In a small flying toy, a 7 g lithium pouch cell lies in a closed tub under a fixed roof. Something has to take up the space beneath it.

- Cell: 27 x 20 mm, nominally 7 mm thick. Its underside is flat over the middle 17 mm of the width.
- Tape covers the last 7 mm of the cell's length at one end.
- Tub floor: flat, 8.3 mm below the roof, so the gap is 1.3 mm under a nominal cell.
- New cells may be 6.7 mm thick; old ones swell to 7.7 mm. The gap runs from 1.6 down to 0.6 mm.
- The cell must never rattle, and must not be pressed hard when swollen.
- It should stay with the cell during assembly.
- 100,000 a year.

The gap varies by 1 mm, so a rigid spacer would either rattle or crush the pouch. A soft polyurethane sponge follows it.

At 2 mm thick, the pad is squeezed by 0.4 mm under the thinnest cell, 0.7 mm under a nominal one and 1.4 mm under a swollen one. It presses in every case and still has 0.6 mm left at the end.

The outline is 12 x 16 mm, centred on the cell. The 16 mm stays on the flat of the pouch, and the 12 mm ends 0.5 mm short of the tape, so the whole pad sticks to one surface. It covers about a third of the cell, which keeps the force down.

It is die cut from self-adhesive strip, with 1 mm corners, and goes on the cell before the cell goes in the tub.

CAD program (OpenSCAD, mm):

```openscad
// Foam pad.

$fn = 96;

// soft sponge under the cell
pad_l = 12;
pad_w = 16;
pad_t = 2;
pad_corner = 1;

module pad() {
    linear_extrude(height = pad_t)
        offset(r = pad_corner)
            square([pad_l - 2 * pad_corner, pad_w - 2 * pad_corner], center = true);
}

pad();
```
